On a screwdriving head, an air cylinder hangs behind a tool plate that is too thin to hold its mounting screws. A block on top of the plate is to carry them. Sizes are in mm from the plate's upper rear edge.

- The tool plate is 60 wide and 10 thick. Two M5 screws come up through it, 18 ahead of the edge, ±22 from the middle.
- The cylinder's mounting plate lies flat against the tool plate's rear edge and this block. Its two M5 screws are 22 up, ±12 from the middle.
- The cylinder's axis is 33 below the datum. It pulls forward with up to 104 N and pushes back with 34 N.
- Ahead stands the robot's slanted adapter. Its face meets the plate 69 ahead of the edge and leans back over the block at 40° from upright. Keep 10 clear.
- 400 a year.

What this block needs is thread depth and a square rear face; the forces are slight. Pulling forward, the cylinder levers its plate about the tool plate's lower edge with 104 × 23 = 2.4 N m. The upper screws, 32 mm away, share 75 N. Pushing back loads them more: the plate then levers about the block's top edge with 34 × 67 = 2.3 N m, and the same screws, only 12 mm from that edge, share 190 N. That is still little for two M5.

I saw it from 6061-T6 flat bar, with one bevelled end, and mill the foot and the rear face square to each other, as a saw cut is not true enough to seat the cylinder's plate. It is 60 mm wide like the tool plate, 34 mm high, 52 mm long at the foot and 22 mm at the top. The bevel nearly follows the adapter's lean and stays 13 mm from it, while the long foot spreads the load over the plate.

All four threads are M5 and 12 mm deep, more than twice the screw's diameter, as aluminium needs. The lower pair lies outside the rear pair, 22 against 12 mm from the middle.

The part in build123d (millimetres):

```python
"""Gusset. The tool plate's upper rear edge lies at x = -14, z = -146; x points to the rear, and z up."""

import math
from dataclasses import dataclass
from build123d import *

CUT = Mode.SUBTRACT
X, Y, Z = Vector(1, 0, 0), Vector(0, 1, 0), Vector(0, 0, 1)
PITCH = {3: 0.5, 4: 0.7, 5: 0.8, 6: 1.0, 8: 1.25, 10: 1.5, 12: 1.75, 16: 2.0}
DRILL_POINT = 140


def down(z, x=0, y=0):
    """A level face that looks down; its spots are (x, -y)."""
    return Plane((x, y, z), X, -Z)


def near(y, x=0, z=0):
    """A face that looks toward -y; its spots are (x, z)."""
    return Plane((x, y, z), X, -Y)


def rear(x, y=0, z=0):
    """A face that looks toward +x; its spots are (y, z)."""
    return Plane((x, y, z), Y, X)


@dataclass
class Holes:
    """Like holes in a face. kind: plain, tapped or reamed; sink: a counterbore (d, depth); above: metal over the face that it clears."""

    face: Plane
    spots: list
    d: float
    depth: float
    kind: str = "plain"
    blind: bool = False
    sink: tuple = (0, 0)
    above: float = 0
    fine: float = 0
    tip: float = DRILL_POINT

    @property
    def pitch(self):
        return self.fine or PITCH[self.d]

    @property
    def drill_d(self):
        return {"plain": self.d, "tapped": self.kind == "tapped" and round(self.d - self.pitch, 2), "reamed": round(self.d, 1) - (0.2 if self.d < 13 else 0.25)}[self.kind]

    @property
    def drill_depth(self):
        return self.depth + self.blind * {"plain": 0, "tapped": self.kind == "tapped" and 2 * self.pitch, "reamed": 1}[self.kind]

    @property
    def point(self):
        return self.drill_d / 2 / math.tan(math.radians(self.tip / 2))

    def seats(self, lift=0):
        return [self.face.location * Pos(u, v, lift - self.sink[1]) for u, v in self.spots]

    def threads(self):
        at = self.face.from_local_coords
        return [{"male": False, "d": self.d, "pitch": self.pitch, "from": list(at((u, v, 0))), "to": list(at((u, v, -self.depth)))} for u, v in self.spots]


def tapped(face, spots, d, depth, blind=True, **more):
    return Holes(face, spots, d, depth, "tapped", blind, **more)


TOOL_W = 60
TOOL_TOP = -146
TOOL_BACK = -14
GUSSET = [(-66, TOOL_TOP), (TOOL_BACK, TOOL_TOP), (TOOL_BACK, -112), (-36, -112)]
GUSSET_SPOTS = [(-32, -22), (-32, 22)]
GUSSET_TAPS = tapped(down(TOOL_TOP), GUSSET_SPOTS, 5, 12)
CYLINDER_PLATE_SPOTS = [(-12, -124), (12, -124)]
CYLINDER_PLATE_TAPS = tapped(rear(TOOL_BACK), CYLINDER_PLATE_SPOTS, 5, 12)


def polygon(points, at=Plane.XY):
    return at * Face(Wire.make_polygon([(u, v, 0) for u, v in points]))


def prism(face, way, mode=Mode.ADD):
    extrude(face, way.length, dir=way.normalized(), mode=mode)


def drill(*sets):
    for h in sets:
        r, top = h.d / 2, h.above + 0.01
        mouth = [(h.sink[0] / 2, top), (h.sink[0] / 2, -h.sink[1]), (r, -h.sink[1])] if h.sink[0] else [(r, top)]
        if not h.blind:
            end = [(r, -h.depth - 0.5), (0, -h.depth - 0.5)]
        else:
            pilot = [(h.drill_d / 2, -h.depth), (h.drill_d / 2, -h.drill_depth)] if h.kind != "plain" else []
            end = [(r, -h.depth), *pilot, (0, -h.drill_depth - h.point)]
        cutter = Solid.revolve(polygon([(0, top), *mouth, *end], Plane.XZ), 360, Axis.Z)
        add([h.face.location * Pos(u, v) * cutter for u, v in h.spots], mode=CUT)


def at(face, spot=(0, 0), lift=0, turn=0):
    return face.location * Pos(*spot, lift) * Rot(0, 0, turn)


with BuildPart() as part:
    prism(polygon(GUSSET, near(-TOOL_W / 2)), Y * TOOL_W)
    drill(GUSSET_TAPS, CYLINDER_PLATE_TAPS)

result = part.part
```
